Sixty of these are needed a year, one for each side of a 28 kg electrical box that draws 500 mm out from under a rail cart. Each joins a bought ball slide to two welded hangers. Lengths count from the middle of the shut box, widths outward from the slide's back. The slide is fixed by M4 screws at -165, 0 and 165 mm, 22 mm above the underside of the hangers' feet. Its screws into the box sit at ±110 mm and must be reached from outside; their heads are 7.6 mm across. The feet take M6 screws in 14 mm holes, 31.5 mm outward, at 202.5 mm toward the cart's end and at -72.5 mm, on both sides of the cart. The hangers begin 9 mm outward and scatter by 3 mm after welding, so the part must be able to shift until the slides run freely.

Bolting the rail on instead of welding it lets the box itself set the distance between the slides. A 40 x 40 x 5 mm angle fits once its root is cleared: its upright leg takes the slide, its flat leg lies under the hangers' feet. The upright leg's back stays 4 mm clear of the hangers, more than their scatter. But a rolled angle has a 6 mm radius in its root. It reaches 11 mm outward, which is 2 mm under the feet, and 5 mm where a hanger stands 3 mm too far in, so a rail only sawn and drilled from it would neither lie flat nor shift freely. So the root is milled out flush with both legs from 45 to 105 mm and from 175 mm to the end, on both sides of the middle. That is 10 mm past the feet's edges: 4 mm for the shift and 6 mm for the round ends that a 12 mm cutter leaves.

Drawn out, half the box's weight hangs 298 mm ahead of the front M6 screw. Even if the angle alone took that moment, 137 N x 0.298 m = 41 N m, it would see about 22 MPa. S235, sawn to 450 mm, is ample.

The slide's screws pass 4.5 mm holes, and two 10 mm holes let the box's screws and a driver through. The flat leg has four 6.6 mm holes, at ±72.5 and ±202.5 mm. Each side uses two of them, so one drilled piece serves left and right.

The part in build123d (millimetres):

```python
"""Box rail. Z runs along it from its middle, Y outward from the slide's back, and X up from the flat leg's underside, 5 mm below the underside of the hangers' feet."""

from build123d import *

DECK_L = 2500
DECK_LIP = 10  # the deck plate overhangs the edge members
PLATE = 10
END_X = DECK_L / 2 - DECK_LIP - PLATE  # inner face of the end plates
WEDGE_X = 635
BEAM_W = 220
STRINGER_L = 320
CROSS_XS = (WEDGE_X - BEAM_W / 2 - STRINGER_L, END_X - STRINGER_L)  # backs of the cross channels, either side of the middle
M4_HOLE = 4.5
M6_HOLE = 6.6
BOX_L = 450
BOX_W = 410
BOX_X = END_X - BOX_L / 2
SLIDE_T = 12.7
SLIDE_Z = 182
RAIL_SCREW_XS, DRAWER_SCREW_XS, ACCESS_D = (-165, 0, 165), (-110, 110), 10  # from the box's middle
ANGLE_W, ANGLE_T, RAIL_Z = 40, 5, 155
ROOT_R = 6  # as rolled
ROOT_CUTS = (45, 105, 175)  # from the middle: the root is milled out flush from the first to the second and from the third to the end; a 12 mm cutter may leave its round ends
RAIL_Y = BOX_W / 2 + SLIDE_T
RAIL_FLOAT = 4  # each rail is bolted under its hangers with so much play each way, and takes its place from the box
HANGER_Y = RAIL_Y + ANGLE_T + RAIL_FLOAT
HANGER_BOLT = (ANGLE_W + ANGLE_T) / 2


def at(origin, x=(1, 0, 0), z=(0, 0, 1)):
    return Plane(origin, x, z).location


def angle(leg, length):
    """Equal angle along Z, its heel on the axis. Its root is sharp where it is milled out, and round as rolled in between."""
    ends = [-length / 2, *[-z for z in reversed(ROOT_CUTS)], *ROOT_CUTS, length / 2]
    with BuildPart() as bar:
        for n, (start, stop) in enumerate(zip(ends, ends[1:])):
            with BuildSketch(Plane.XY.offset(start)) as section:
                Rectangle(leg, ANGLE_T, align=Align.MIN)
                Rectangle(ANGLE_T, leg, align=Align.MIN)
                if n % 2:  # every other stretch stays as rolled
                    fillet(section.vertices().sort_by_distance((ANGLE_T, ANGLE_T))[0], ROOT_R)
            extrude(amount=stop - start)
    return bar.part


RAIL_HOLES = {d: [(SLIDE_Z - RAIL_Z, 0, x) for x in xs] for d, xs in ((M4_HOLE, RAIL_SCREW_XS), (ACCESS_D, DRAWER_SCREW_XS))}
RAIL_BOLTS = [(0, HANGER_Y + HANGER_BOLT - RAIL_Y, s * (x - BOX_X))
              for s in (-1, 1) for x in (END_X - HANGER_BOLT, CROSS_XS[1] + HANGER_BOLT)]  # from both ends, so that the rails are alike


def drilled_angle(leg, length, holes):
    """holes: the spots for each diameter."""
    with BuildPart() as bar:
        add(angle(leg, length))
        for d, spots in holes.items():
            with Locations(*[at(p, z=(0, -1, 0)) for p in spots]):
                Hole(d / 2, ANGLE_T)
    return bar.part


with BuildPart() as rail:
    add(drilled_angle(ANGLE_W, BOX_L, RAIL_HOLES))
    with Locations(*[at(p, (0, 1, 0), (-1, 0, 0)) for p in RAIL_BOLTS]):
        Hole(M6_HOLE / 2, ANGLE_T)

result = rail.part
```
